Adapter between a small servo motor and the gear that turns a robot's tool flange. It hangs on the gear with the motor, and both slide into a bore of 112 behind the gear's seat.

Datum: the gear's rear face, on the common axis; the motor lies behind it.

- Gear: register bore 82, free for the first 4 mm; O-ring 85 × 2 in its face; four M5 threads, 15 deep, on a 98 circle, 27° from the motor's screws.
- Motor: face 18 behind the datum; pilot 70 × 3; flange 80 square, cut to 106 over its corners; four M6 screws on a 90 circle; O-ring 73 × 1.5 in its face, and a seal on its shaft.
- The gear's input, up to 32 across, passes through the middle.
- The motor weighs 3 kg and gives about 10 N m at peak.
- The gear is greased for life; no grease may get out.
- 300 a year.

Gear and motor must share one axis, so spigot and motor pilot are turned in one chucking, from 6061-T6 bar. The torque is only 10 N m, and aluminium keeps the mass down.

- The plate is 108 across, which leaves 2 mm all round in the bore, and 18 thick, as the motor's position asks.
- A spigot of 81.95 × 3 enters the gear. The flat face round it closes the O-ring's groove.
- The 70 bore runs right through: it centres the motor and gives the gear's input room. Its chamfer ends at 71.6, and the flat face round it closes the groove of the motor's O-ring.
- The M6 threads are 11.5 deep and end blind, so grease can't creep out along the screws.
- Four M5 screws go through from the motor's side. At their angle the heads lie beside the square flange, about 2 mm clear, and can be reached with the motor on.

The part in build123d (millimetres):

```python
"""J6 motor plate. z runs along the common axis from motor to gear: the motor's face is at z = 248, and the gear's rear face, the datum, at z = 266."""

from collections import namedtuple
from math import cos, radians, sin, tan
from build123d import *

STOCK = 3
LEAD = 0.8  # lead-in chamfer
EDGE = 0.4  # off the cut edges that a hand meets
PLAY = 0.05  # off a pilot's diameter
Metric = namedtuple("Metric", "pitch core clear head sink key")
METRIC = {  # ISO 4762 cap screws and their holes
    3: Metric(0.5, 2.5, 3.4, 5.5, 6.5, 2.5),
    4: Metric(0.7, 3.3, 4.5, 7, 8, 3),
    5: Metric(0.8, 4.2, 5.5, 8.5, 9.5, 4),
    6: Metric(1, 5, 6.6, 10, 11, 5),
    8: Metric(1.25, 6.8, 9, 13, 14.5, 6),
    10: Metric(1.5, 8.5, 11, 16, 17.5, 8),
    12: Metric(1.75, 10.2, 13.5, 18, 19.5, 10),
    16: Metric(2, 14, 17.5, 24, 26, 14),
    20: Metric(2.5, 17.5, 22, 30, 33, 17),
}
DRILL_POINT = 140
REAM_SPARE = 0.6  # drilled beyond a reamer's end
PLUG_PITCH = 1
PLUG_TAP = 9  # a grease way is tapped no deeper, so that its plug can't run through
Holes = namedtuple("Holes", "kind face spots size depth sink point edge", defaults=(0, DRILL_POINT, 0))  # kind: tap, tap through, tap mouth, clear, plain, blind, ream, ream through; edge: off the mouth
Facing = namedtuple("Facing", "face d height")  # all that stands on the face within d is cut away
Seat = namedtuple("Seat", "face steps")  # steps: (diameter, depth) from the mouth inward
Rim = namedtuple("Rim", "face d side span", defaults=((0, 360),))  # the broken edge of a boss (1) or a bore (-1), between two angles


def polar(r, angle, centre=(0, 0)):
    return (centre[0] + r * cos(radians(angle)), centre[1] + r * sin(radians(angle)))


def circle_of(count, d, start=0):
    return [polar(d / 2, start + 360 * k / count) for k in range(count)]


def behind(face, depth=0):
    """The face seen from the other side, depth behind it; x stays, so y turns round."""
    return Plane(face.offset(-depth).origin, face.x_dir, -face.z_dir)


def level(z, x=0, y=0):
    return Plane.XY.offset(z).shift_origin((x, y, z))


Motor = namedtuple("Motor", "frame corner notch flange pilot circle screw body cap cap_length shaft collar shaft_length key rotor stack race socket sockets finned")  # sockets: across, and back from the flange
WRIST_MOTOR = Motor(80, 106, 26, 10, 70, 90, 6, 134, 0, 0, 19, 4, 40, 6, 44, 58, 8, 16, ((0, 70), (14, 123)), False)  # of J5 and J6
Reducer = namedtuple("Reducer", "flange flange_t pilot pilot_t body body_end out out_end rim race journal bore screw spots taps dowel pin out_pin port")
SMALL_DOWEL = 6
J6_REDUCER = Reducer(143, 21, 118, 9, 119, 42, 96, 36, 4, 13, 80, 110, 5, circle_of(16, 131, 11.25),
                     [(8, circle_of(8, 63, 22.5), 15)], SMALL_DOWEL, (65.5, 0), (31.5, 0), None)
J6_SPLINE = 82
J6_REAR_SPOTS = circle_of(4, 98, 18)
J6_SEAT = 275
J6_MOTOR_FACE, J6_PLATE, J6_PLATE_SPIGOT_T = 248, 108, 3
J6_PLATE_FRONT = J6_SEAT - J6_REDUCER.pilot_t


def outline(*corners):
    """A face through corners (x, y), or (x, y, radius) where they are rounded."""
    if sum(a[0] * b[1] - b[0] * a[1] for a, b in zip(corners, corners[1:] + corners[:1])) < 0:
        corners = corners[::-1]
    with BuildSketch() as sketch:
        Polygon(*[c[:2] for c in corners], align=None)
        for x, y, radius in (c for c in corners if len(c) == 3):
            fillet(sketch.vertices().sort_by_distance((x, y, 0))[0], radius)
    return sketch.face()


def turned(*profile, on=Plane.XY):
    """A body of revolution about the plane's z through (diameter, z), or (diameter, z, radius)."""
    with BuildPart() as part:
        revolve(Plane.XZ * outline(*[(d / 2, *rest) for d, *rest in profile]), Axis.Z)
    return on * part.solid()


def tube(d, bore, start, end, on=Plane.XY):
    return turned((bore, start), (d, start), (d, end), (bore, end), on=on)


def mouth_of(holes):
    """The diameter of a set of holes at their face."""
    return METRIC[holes.size].sink if holes.sink else METRIC[holes.size].clear if holes.kind == "clear" else holes.size


def bits(holes):
    """The solids that a set of holes takes away."""
    kind, face, spots, size, depth, sink, angle, edge = holes
    point = lambda d: d / 2 / tan(radians(angle / 2))
    if kind == "tap":
        core, floor = METRIC[size].core, -depth - 3 * METRIC[size].pitch
        profile = [(size, STOCK), (size, -depth), (core, -depth), (core, floor), (0, floor - point(core))]
    elif kind == "tap mouth":
        core = size - PLUG_PITCH
        profile = [(size, STOCK), (size, -PLUG_TAP), (core, -PLUG_TAP), (core, -depth), (0, -depth - point(core))]
    elif kind == "ream":
        profile = [(size, STOCK), (size, -depth), (size - 0.2, -depth), (size - 0.2, -depth - REAM_SPARE), (0, -depth - REAM_SPARE - point(size - 0.2))]
    elif kind == "blind":
        profile = [(size, STOCK), (size, -depth), (0, -depth - point(size))]
    elif sink:
        profile = [(METRIC[size].sink, STOCK), (METRIC[size].sink, -sink), (METRIC[size].clear, -sink), (METRIC[size].clear, -depth), (0, -depth)]
    else:
        profile = [(mouth_of(holes), STOCK), (mouth_of(holes), -depth), (0, -depth)]
    if edge:
        profile[:1] = [(mouth_of(holes) + 2 * edge, STOCK), (mouth_of(holes) + 2 * edge, 0), (mouth_of(holes), -edge)]
    tool = turned((0, STOCK), *profile)
    return [(face.location * Pos(x, y)) * tool for x, y in spots]


def machine(*features):
    """Takes facings, seats, rims and holes out of the part that is being built."""
    holes = []
    for feature in features:
        if isinstance(feature, Facing):
            add(tube(feature.d, 0, 0, feature.height, feature.face), mode=Mode.SUBTRACT)
        elif isinstance(feature, Seat):
            profile, top = [(0, 0)], 0
            for d, depth in feature.steps:
                profile += [(d + 2 * LEAD, -top), (d, -top - LEAD), (d, -depth)]
                top = depth
            add(turned(*profile, (0, -top), on=feature.face), mode=Mode.SUBTRACT)
        elif isinstance(feature, Rim):
            face, d, side, (start, end) = feature
            corner = outline((d / 2 - 2 * side * EDGE, EDGE), (d / 2 + side * EDGE, EDGE), (d / 2 + side * EDGE, -2 * EDGE))
            revolve(face.location * Rot(0, 0, start) * (Plane.XZ * corner), Axis(face.origin, face.z_dir), end - start, mode=Mode.SUBTRACT)
        else:
            holes += bits(feature)
    if holes:
        add(holes, mode=Mode.SUBTRACT)


def motor_spots(motor):
    return circle_of(4, motor.circle, 45)


J6_SPIGOT, J6_SPIGOT_END = J6_SPLINE - PLAY, J6_PLATE_FRONT + J6_PLATE_SPIGOT_T
J6_PLATE_OUTSIDE = [(J6_SPIGOT - 2 * LEAD, J6_SPIGOT_END), (J6_SPIGOT, J6_SPIGOT_END - LEAD), (J6_SPIGOT, J6_PLATE_FRONT), (J6_PLATE, J6_PLATE_FRONT), (J6_PLATE, J6_MOTOR_FACE + LEAD), (J6_PLATE - 2 * LEAD, J6_MOTOR_FACE)]
J6_PLATE_INSIDE = [(WRIST_MOTOR.pilot + 2 * LEAD, J6_MOTOR_FACE), (WRIST_MOTOR.pilot, J6_MOTOR_FACE + LEAD), (WRIST_MOTOR.pilot, J6_SPIGOT_END)]
J6_PLATE_CUTS = [Holes("tap", behind(level(J6_MOTOR_FACE)), motor_spots(WRIST_MOTOR), 6, 11.5), Holes("clear", behind(level(J6_MOTOR_FACE)), J6_REAR_SPOTS, 5, J6_PLATE_FRONT - J6_MOTOR_FACE + 1)]

with BuildPart() as plate:
    add(turned(*J6_PLATE_OUTSIDE, *J6_PLATE_INSIDE))
    machine(*J6_PLATE_CUTS)

result = plate.part
```
